This piece is the foot under a quadcopter's motor and shields the tip of the arm. Datum: motor axis; x outward along the arm, y toward the side with the tip's horn, z from the floor, mm.

- The arm lies from z = 8 to 14. Corners of its tip (x, y, radius): (-14, 5.75, 6), (-6, 12, 3), (15.5, 12, 3), (20, 8.3, 1.5), (12, 2.5, 2), (12, -6, 3), (6, -12, 3), (-6, -12, 3), (-14, -5.75, 6).
- Four M3 motor screws come from below, on a circle of 19 at 45° to the arm. Their heads are 5.7 across and seat at z = 5, on metal sleeves 4.5 across and 3 long that bear the clamp.
- The turning motor begins at z = 19.5.
- In a tilted landing one foot takes 16 N, on grass or gravel.
- The shop can't print flexible plastics.
- 6,000 a year.

A foot that meets gravel should give rather than crack, so it is TPU, and moulded because the shop can't print it.

The arm's tip lies in a recess with 0.2 mm of play. A wall stands round its outer part, 2.0 mm thick at the arm's underside and 1.7 mm at the top. It ends at z = 15, which leaves 4.5 mm below the turning motor. Toward the body the recess is open for the arm.

TPU creeps under a screw, so the metal sleeves carry the clamp. Their holes are 4.4 mm, which grips them. The soft seat is 3.2 mm thick against a 3 mm sleeve, so the guard is squeezed by just 0.2 mm. Below it, bores of 6.2 mm, widening downward, take the heads.

Under the arm the material would be 8 mm thick and would sink. A central well and five smaller cells core it out from above. The sole is smaller than the rim, and the sides slope up to z = 6.

The part in build123d (millimetres):

```python
"""Guard."""

import math
from functools import cache
from build123d import *

BOTTOM_Z, BOTTOM_T = 5, 3
ARM_Z = BOTTOM_Z + BOTTOM_T
SOFT_DRAFT = 2
WALL_DRAFT = 1
ARM_W = 11.5
MOTOR_PCD, SHAFT_HOLE = 19, 7  # 28-size motor foot: four M3 on a circle of 19
ARM_TIP = [(-14, ARM_W / 2, 6), (-6, 12, 3), (15.5, 12, 3), (20, 8.3, 1.5), (12, 2.5, 2), (12, -6, 3), (6, -12, 3), (-6, -12, 3), (-14, -ARM_W / 2, 6)]
GUARD_RIM = [(-14.5, 5.9, 2), (-6, 14.3, 2), (16.3, 14.3, 4), (23.6, 8.3, 2.8), (14.3, 1.4, 1), (14.3, -7, 3), (7, -14.3, 3), (-6, -14.3, 2), (-14.5, -5.9, 2)]
GUARD_SOLE = [(-5, 2.5, 1), (-2, 5.5, 1), (8, 6.5, 1), (12, 4.5, 1), (6.5, 0.5, 1), (6.5, -2.5, 1), (3, -5.5, 1), (-2, -5.5, 1), (-5, -2.5, 1)]
GUARD_KNEE, GUARD_H, GUARD_WALL_FROM, GUARD_PLAY = 6, 15, -4.6, 0.2
LIMITER_D, LIMITER_H, LIMITER_GRIP = 4.5, 3, 0.1  # a sleeve between each motor screw's head and the arm bears the clamp
GUARD_SEAT, GUARD_SQUEEZE, GUARD_BORE, GUARD_WELL = ARM_Z - LIMITER_H, 0.2, 6.2, 5.5
GUARD_CELL_AT, GUARD_CELL_D, GUARD_CELL_DEEP, HORN_CELL = 7.2, 3.8, 4, (13, 6)  # core-outs under the arm
ON_FLOOR = (Align.CENTER, Align.CENTER, Align.MIN)


def outline(corners):
    """A sketch through corners (x, y) or (x, y, radius)."""
    if sum(a[0] * b[1] - b[0] * a[1] for a, b in zip(corners, corners[1:] + corners[:1])) < 0:
        corners = corners[::-1]
    with BuildSketch() as shape:
        Polygon(*[c[:2] for c in corners], align=None)
        for radius in {c[2] for c in corners if len(c) > 2 and c[2]}:
            spots = [c[:2] for c in corners if len(c) > 2 and c[2] == radius]
            fillet([v for v in shape.vertices() if any(math.dist((v.X, v.Y), s) < 1e-4 for s in spots)], radius)
    return shape.sketch


def lean(depth, draft):
    """How far a face with so many degrees of draft moves over a depth."""
    return depth * math.tan(math.radians(draft))


def guard_cores():
    """The well under the motor's shaft, four cells between the screws, and one under the horn."""
    with BuildPart() as cores:
        with BuildSketch(Plane.XY.offset(ARM_Z)):
            Circle(SHAFT_HOLE / 2)
        extrude(amount=-GUARD_WELL, taper=SOFT_DRAFT)
        with BuildSketch(Plane.XY.offset(ARM_Z)):
            with Locations(*PolarLocations(GUARD_CELL_AT, 4), HORN_CELL):
                Circle(GUARD_CELL_D / 2)
        extrude(amount=-GUARD_CELL_DEEP, taper=SOFT_DRAFT)
    return cores.part


@cache
def make_guard():
    rim, seat = Plane.XY.offset(GUARD_KNEE) * outline(GUARD_RIM), GUARD_SEAT - GUARD_SQUEEZE
    with BuildPart() as guard:
        loft([outline(GUARD_SOLE), rim], ruled=True)
        extrude(rim, GUARD_H - GUARD_KNEE, taper=SOFT_DRAFT)
        with BuildSketch(Plane.XY.offset(ARM_Z)):  # the arm's tip lies in here
            add(outline(ARM_TIP))
            offset(amount=GUARD_PLAY)
            with Locations((GUARD_WALL_FROM, 0)):
                Rectangle(20, 40, align=(Align.MAX, Align.CENTER))
        extrude(amount=GUARD_H - ARM_Z, taper=-WALL_DRAFT, mode=Mode.SUBTRACT)
        add(guard_cores(), mode=Mode.SUBTRACT)
        with PolarLocations(MOTOR_PCD / 2, 4, 45):
            Hole((LIMITER_D - LIMITER_GRIP) / 2)
            Cone(GUARD_BORE / 2 + lean(seat, SOFT_DRAFT), GUARD_BORE / 2, seat, align=ON_FLOOR, mode=Mode.SUBTRACT)
    return guard.part


result = make_guard()
```
